This case encloses the timing gears of a vacuum pump and carries its motor; 1,000 a year.

- Datum: front face, midway between shafts; x right seen from the rear, y up, z rearward, mm.
- Inside: gears 104 across at x ±50, z 13–33; oil thrower 124 across on the left shaft, z 35–37; the right shaft ends at z 50.
- Bearing housing in front: M12 screws (±122, ±72), 8 mm dowels (100, 84), (-100, -84). Its O-ring runs 77 from the shaft centres.
- Motor behind, on the left shaft's axis: seat at z 62, centring bore 146, four M8 on a 200 circle at ±60 and ±120°. Its rotor, on the pump's shaft, has 0.5 air gap. Peak torque 24 N·m.
- Left shaft's exit: lip seal 28 x 40 x 7.
- Oil sight tube M20 x 1.5 at (68, -49), rear; M16 x 1.5 filler on top.
- Speed: 3,500 rpm.

The case has to keep oil in and hold the motor's stator true to a rotor that it doesn't carry. With only 0.5 mm of air gap, the centring matters most. A register of 145.98 mm, 3 mm high, enters the motor's bore. It is cut in one set-up with the motor's seat and the seal bore, so they run true to each other.

I choose grey iron, sand-cast. The gear room is a plain oval that opens at the flange and tapers 1.5°, so the pattern draws. It leaves about 7 mm round the thrower and 2 mm behind the right shaft.

The front flange is 14 mm thick at the M12 screws and covers the housing's whole O-ring. The motor's threads sit in lugs outside the oil room, so they can't leak. At peak torque each screw sees 24 / (4 x 0.1) = 60 N sideways.

One dowel has a round hole, the other a slot that forgives its spacing. The dowels alone set the register to the left shaft, which runs in the bearing housing, so the register's axis has to lie within 0.02 mm of its true place from them.

CAD program (build123d, mm):

```python
"""Gear case."""

from cmath import phase, rect
from math import acos, cos, degrees, radians, sin
from build123d import *

OIL_WINDOW_AT = (68, 211)
AXIS_Z = 260
PITCH_R = 50
TIP_R = 70
BODY_W, BODY_H, BODY_CORNER, DRAFT, STOCK, CAST_FILLET, LEAD_IN = 296, 200, 40, 1, 3, 3, 0.5
SHAFTS = ((-PITCH_R, 0), (PITCH_R, 0))
TIE_BOLTS = [(x, y) for x in (-122, 122) for y in (-72, 72)]
DOWELS = ((100, 84), (-100, -84), (-100, 84))
DOWEL_D = 8
DOWEL_DEPTH = 11
DOWEL_SLOT = (10, 8.02)
CASE_DOWELS = DOWELS[:2]
OIL_PLUG_THREAD = 16
CASE_L, CASE_FLANGE, CASE_WALL, FILL_X, FILL_TOP, FILL_BOSS_W, SPOT_FACE = 62, 14, 10, 58, 90, 42, 2
SIGHT_THREAD = 20
MOTOR_SEAL = (28, 40, 7)
BARREL_D = 172
REGISTER_D = 146
REGISTER_L = 3
LUG_W = 22
MOTOR_SCREWS = [(100 * cos(radians(a)), 100 * sin(radians(a))) for a in (60, 120, 240, 300)]
G18, G14 = 9.73, 13.16  # G1/8 and G1/4
PITCH = {3: 0.5, 4: 0.7, 5: 0.8, 6: 1, 8: 1.25, 10: 1.5, 12: 1.75, 16: 2, G18: 0.907, G14: 1.337}
TAP_DEPTH = {4: 7, 5: 13, 6: 13, 8: 16, 10: 19, 12: 22, G18: 8, G14: 13}  # of blind threads
REAM_STOCK = 0.25
CLEAR = {3: 3.4, 4: 4.5, 5: 5.5, 6: 6.6, 8: 9, 10: 11, 12: 13.5, 16: 18}
X, Y, Z = Vector(1, 0, 0), Vector(0, 1, 0), Vector(0, 0, 1)
CUT, KEEP = Mode.SUBTRACT, Mode.INTERSECT
SIDES = (-1, 1)
FAR = 1000


def section_plane(axis, at):
    """The sketch plane square to an axis: (y, z) for x, (x, z) for y, (x, y) for z."""
    return {"x": Plane.YZ.offset(at), "y": Plane.XZ.offset(-at), "z": Plane.XY.offset(at)}[axis]


def push(sketch, axis, start, end, mode=Mode.ADD):
    """Extrudes a sketch along an axis."""
    way = {"x": X, "y": Y, "z": Z}[axis] * (end - start)
    add([Solid.extrude(section_plane(axis, start).from_local_coords(face), way) for face in sketch.faces()], mode=mode)


def outline(*corners):
    """A sketch through corners (u, v), or (u, v, radius) for rounded ones."""
    with BuildSketch() as sketch:
        Polygon(*[corner[:2] for corner in corners], align=None)
        for u, v, radius in (corner for corner in corners if len(corner) == 3):
            fillet(sketch.vertices().sort_by_distance((u, v, 0))[0], radius)
    return sketch.sketch


def rectangles(size, *places):
    """A sketch of rectangles (width, height), or (width, height, corner radius)."""
    with BuildSketch() as sketch, Locations(*(places or [(0, 0)])):
        RectangleRounded(*size) if len(size) == 3 else Rectangle(*size)
    return sketch.sketch


def circles(d, *places):
    with BuildSketch() as sketch, Locations(*(places or [(0, 0)])):
        Circle(d / 2)
    return sketch.sketch


def slots(length, width, *places, angle=0):
    with BuildSketch() as sketch, Locations(*(places or [(0, 0)])):
        SlotOverall(length, width, rotation=angle)
    return sketch.sketch


def slab(xs, ys, zs, mode=Mode.ADD):
    with Locations((sum(xs) / 2, sum(ys) / 2, sum(zs) / 2)):
        Box(abs(xs[1] - xs[0]), abs(ys[1] - ys[0]), abs(zs[1] - zs[0]), mode=mode)


def drill(d, depth, way, *mouths):
    add([Solid.make_cylinder(d / 2, depth, Plane(mouth, z_dir=way)) for mouth in mouths], mode=CUT)


def tap(d, way, *mouths, depth=None):
    """Blind threads, drilled three pitches deeper."""
    depth = depth or TAP_DEPTH[d]
    drill(d, depth, way, *mouths)
    drill(round(d - PITCH[d], 1), depth + 3 * PITCH[d], way, *mouths)


def ream(d, depth, way, *mouths):
    """Blind reamed holes; the drill goes a little deeper."""
    drill(d, depth, way, *mouths)
    drill(d - REAM_STOCK, depth + 1, way, *mouths)
    add([Solid.make_cone((d - REAM_STOCK) / 2, 0, 0.3 * (d - REAM_STOCK), Plane(Vector(mouth) + way * (depth + 1), z_dir=way)) for mouth in mouths], mode=CUT)


def drafted(sketch, start, end, angle=DRAFT, mode=Mode.ADD):
    """Extrudes a sketch along z, narrowing as a pattern does."""
    rising = Solid.extrude_taper(sketch.face(), Z * abs(end - start), angle)
    add((rising if end > start else rising.mirror(Plane.XY)).moved(Pos(Z=start)), mode=mode)


def level_edges(part, z):
    """The edges that lie flat at this height."""
    return part.edges().filter_by(lambda edge: all(abs((edge @ share).Z - z) < 0.001 for share in (0, 0.3, 1)))


def blended(radius, *sketches):
    """The sketches as one, with the corners between them rounded."""
    def sharp(corner):
        a, b = [edge % end for edge in sketch.edges() for end in (0, 1) if (edge @ end - corner.center()).length < 0.001]
        return a.cross(b).length > 0.01

    with BuildSketch() as sketch:
        add(sketches)
        fillet(sketch.vertices().filter_by(sharp), radius)
    return sketch.sketch


def polar(r, angle):
    return rect(r, radians(angle))


def xy(points):
    return [(point.real, point.imag) for point in points]


def lead_in(d, z, way, *places, size=LEAD_IN):
    """The chamfers at the mouths of bores along z; way is the sign of z into the bore."""
    add([Solid.make_cone(d / 2 + size, d / 2 - size, 2 * size, Plane((x, y, z), z_dir=Z * way)) for x, y in places or [(0, 0)]], mode=CUT)


def round_both_shafts(r):
    return slots(2 * (PITCH_R + r), 2 * r)


def body_outline():
    return rectangles((BODY_W, BODY_H + 2 * STOCK, BODY_CORNER))


def dowel_slots(*places):
    """Each points at the middle between the shafts."""
    with BuildSketch() as sketch:
        add([slots(*DOWEL_SLOT, place, angle=degrees(phase(complex(*place)))) for place in places])
    return sketch.sketch


def dowel_seats(face, way, places):
    ream(DOWEL_D, DOWEL_DEPTH, Z * way, *[(x, y, face) for x, y in places])


def cored_room(mouth, start, end, angle):
    with BuildPart() as room:
        drafted(mouth, start, end, angle)
        fillet(level_edges(room, end), CAST_FILLET)
    return room.part


SIGHT_AT = (OIL_WINDOW_AT[0], OIL_WINDOW_AT[1] - AXIS_Z)
CASE_SCREWS = [(x - PITCH_R, y) for x, y in MOTOR_SCREWS]
FILL_Z = (CASE_FLANGE + CASE_L) / 2
CASE_SEAT_D, FILL_SEAT_D, REGISTER_PLAY = 22, 28, 0.02


def motor_lugs(x=0):
    return [slots(40, LUG_W, (x + 0.91 * u, 0.91 * v), angle=degrees(phase(complex(u, v)))) for u, v in MOTOR_SCREWS]


def gear_room():
    return cored_room(round_both_shafts(TIP_R), -STOCK, CASE_L - CASE_WALL, 1.5 * DRAFT)


def gear_case_casting(stock=0):
    """A flange and a shell round the gears, with the motor's seat, its four lugs and the filler's boss."""
    flange = CASE_FLANGE + SPOT_FACE
    ends = ((-PITCH_R, BARREL_D / 2 + 1), (PITCH_R, TIP_R + CASE_WALL + 1))  # x, radius
    flank = degrees(acos((ends[0][1] - ends[1][1]) / (2 * PITCH_R)))
    shell = blended(CAST_FILLET + 2, *[circles(2 * r, (x, 0)) for x, r in ends], outline(*xy(x + polar(r, side * flank) for side in SIDES for x, r in ends[::-side])),
                    *motor_lugs(-PITCH_R), rectangles((FILL_BOSS_W, 44, CAST_FILLET + 2), (FILL_X, FILL_TOP - 19)))
    with BuildPart() as case:
        drafted(body_outline(), -STOCK, flange)
        drafted(shell, flange, CASE_L + REGISTER_L + stock)
        fillet(case.faces().filter_by(Axis.Z).sort_by(Axis.Z)[1].inner_wires()[0].edges(), CAST_FILLET)
        add(gear_room(), mode=CUT)
        if stock < STOCK:
            split(bisect_by=Plane.XY.offset(-stock))
    return case.part


motor, top = SHAFTS[0], CASE_L + REGISTER_L
with BuildPart() as case:
    add(gear_case_casting())
    slab((-FAR, FAR), (-BODY_H / 2, BODY_H / 2), (0, top), KEEP)
    push(body_outline() - circles(REGISTER_D - REGISTER_PLAY, motor), "z", CASE_L, top, CUT)  # the motor's seat and register
    chamfer(level_edges(case, top), LEAD_IN)
    push(circles(MOTOR_SEAL[0] + 2, motor) + circles(SIGHT_THREAD, SIGHT_AT), "z", CASE_FLANGE, top, CUT)
    push(circles(MOTOR_SEAL[1], motor), "z", top - MOTOR_SEAL[2], top, CUT)
    lead_in(MOTOR_SEAL[1], top, -1, motor)
    push(circles(CLEAR[12], *TIE_BOLTS), "z", 0, CASE_FLANGE, CUT)
    push(circles(CASE_SEAT_D, *TIE_BOLTS), "z", CASE_FLANGE, top, CUT)
    dowel_seats(0, 1, CASE_DOWELS[:1])
    push(dowel_slots(CASE_DOWELS[1]), "z", 0, DOWEL_DEPTH, CUT)
    tap(8, -Z, *[(x, y, CASE_L) for x, y in CASE_SCREWS])
    drill(FILL_SEAT_D, STOCK, Y, (FILL_X, FILL_TOP, FILL_Z))
    drill(OIL_PLUG_THREAD, FILL_TOP / 2, -Y, (FILL_X, FILL_TOP, FILL_Z))

result = case.part
```
